- Closes a straightening head from above, ties its two side walls together and carries the roll adjusters.
- Datum: the plate's middle; x along the strip, y across.
- Walls: 520 mm long, 40 thick, at y ±315. They have metal for threads at x ±159 and ±249. Their tops are open between x −146 and 146, and from ±172 to ±238.
- Four jacks at x ±126, y ±315, feet 106 x 90 mm, from x ±58 to ±164. Each foot has four M8 screws, 20 mm along and 37 across from the jack's axis, and two 8 mm dowels, 37 across. Their 21.9 mm screws pass through and need guiding. Each lifts with 9.6 kN.
- At x −205, y ±315: air cylinders, 77 mm square, 16 mm rods, screws on a 56.5 mm square.
- At x 205, y ±315: spring towers, 78 mm foot, screws on a 63 mm circle, 32 mm springs passing through.
- A lift-off hood is located at (−242, 40) and (242, −40).
- Hoses rise past the front edge, toward −y, at x −205. Covers stand at y ±410, and their rims reach in to ±383.
- The head is lifted by this plate.
- 120 a year.

The jacks' pull decides this plate. They stand over the walls' middle openings, which the plate bridges between the wall screws at x ±159. Each jack is 33 mm from the nearest screw, so the plate bends with at most 9.6 kN × 33 mm = 317 N m, all the way from jack to jack. A strip 130 mm wide, less 38 mm of holes, and 25 mm thick sees about 33 MPa.

It is S355, 520 x 760 mm. The jacks' feet reach y 360, which leaves 20 mm to the edge. The portal mill faces it all over and makes the holes, so jacks and walls meet true faces.

- **Wall screws:** eight M10, sunk 11 mm, because jacks, cylinders and towers stand over their heads.
- **Jacks:** 22 mm holes guide the screws. Four M8 threads and two reamed dowel holes fix each foot.
- **Cylinders and towers:** 20 mm holes pass the rods and 34 mm holes the springs, each with four M6 threads.
- **Hood:** two reamed holes take 8 mm dowels.
- **Hoses:** a notch 44 mm wide and 22 deep.
- **Lifting:** two M16 threads on the centre line.

The part in build123d (millimetres):

```python
"""Top plate. z = 0 is its underside, which lies on the walls."""

from math import cos, radians, sin
from build123d import *

TIGHT = 0.02  # interference of the dowels' seats
DOWEL_D = 8
DOWEL_SEAT = DOWEL_D - TIGHT
HEAD_L = 520
MID_U = HEAD_L / 2
FRAME_IN = 295
FRAME_T = 40
FRAME_Y = FRAME_IN + FRAME_T / 2
TOP_T, TOP_HALF, TOP_NOTCH, EYE_BOLT_U = 25, 380, (44, 44, 7), 195
ROLL_PITCH = 82
LOWER_U = [MID_U + (k - 2.5) * ROLL_PITCH for k in range(6)]
PINCH_U = LOWER_U[0]
PINCH_BOLTS = 56.5
TOWER_CIRCLE = 63
TOWER_BORE = 34
HOOD_DOWEL = (18, 40)
TOP_SCREWS_U = (11, 101, HEAD_L - 101, HEAD_L - 11)
WORM_U = 175
WORM_MODULE = 2
WORM_PITCH_D = 32
WHEEL_TEETH = 25
WORM_CENTRES = (WORM_PITCH_D + WORM_MODULE * WHEEL_TEETH) / 2
JACK_U = WORM_U - WORM_CENTRES
JACK_NECK = 22
JACK_BOLTS = [(u, y) for u in (-20, 20) for y in (-37, 37)]
JACK_DOWELS = [(0, y) for _, y in JACK_BOLTS[:2]]
CUT = Mode.SUBTRACT
RIGHT = (1, 0, 0)
BACK = (0, 1, 0)
DOWN = (0, 0, -1)
SIDES = (-1, 1)


def polar(r, angle):
    return r * cos(radians(angle)), r * sin(radians(angle))


def circle_of(d, count, start=0):
    return [polar(d / 2, start + 360 * k / count) for k in range(count)]


def square_of(side):
    return [(a * side / 2, b * side / 2) for a in SIDES for b in SIDES]


def facing(way, x=0, y=0, z=0):
    """A place whose z axis points along way."""
    return Location(Plane((x, y, z), x_dir=BACK if way[0] else RIGHT, z_dir=way))


def bosses(d, places, way, length, mode=Mode.ADD):
    with Locations(*[facing(way, *p) for p in places]):
        Cylinder(d / 2, length, align=(Align.CENTER, Align.CENTER, Align.MIN), mode=mode)


def drill(d, places, way, depth):
    bosses(d, places, way, depth, CUT)


def pierce(d, places):
    """Round holes in a sketch."""
    with Locations(*places):
        Circle(d / 2, mode=CUT)


def window(x, y, width, height, radius):
    with Locations((x, y)):
        RectangleRounded(width, height, radius, mode=CUT)


def both_ends(u, y):
    """A place near the head's entry, and its twin near the exit."""
    return [(u, y), (HEAD_L - u, -y)]


TOWER_HOLES = circle_of(TOWER_CIRCLE, 4, 45)


def counterbores(d, places, way, depth):
    """Through holes that sink the heads of cap screws."""
    clear, head = {10: (11, 17), 12: (13.5, 20)}[d]
    drill(clear, places, way, depth)
    drill(head, places, way, d + 1)


with BuildPart() as plate:
    with BuildSketch():
        Rectangle(HEAD_L, 2 * TOP_HALF)
        for end, side in square_of(2):
            with Locations((end * (MID_U - JACK_U), side * FRAME_Y)):
                pierce(JACK_NECK, [(0, 0)])
                pierce(8, JACK_BOLTS)
                pierce(DOWEL_SEAT, JACK_DOWELS)
            with Locations((end * (MID_U - PINCH_U), side * FRAME_Y)):
                pierce(20 if end < 0 else TOWER_BORE, [(0, 0)])
                pierce(6, square_of(PINCH_BOLTS) if end < 0 else TOWER_HOLES)
        pierce(DOWEL_SEAT, [(u - MID_U, y) for u, y in both_ends(*HOOD_DOWEL)])
        pierce(16, [(s * EYE_BOLT_U, 0) for s in SIDES])  # M16 for eye bolts
        window(PINCH_U - MID_U, -TOP_HALF, *TOP_NOTCH)  # pinch hoses
    extrude(amount=TOP_T)
    counterbores(10, [(u - MID_U, s * FRAME_Y, TOP_T) for u in TOP_SCREWS_U for s in SIDES], DOWN, TOP_T)

result = plate.part
```
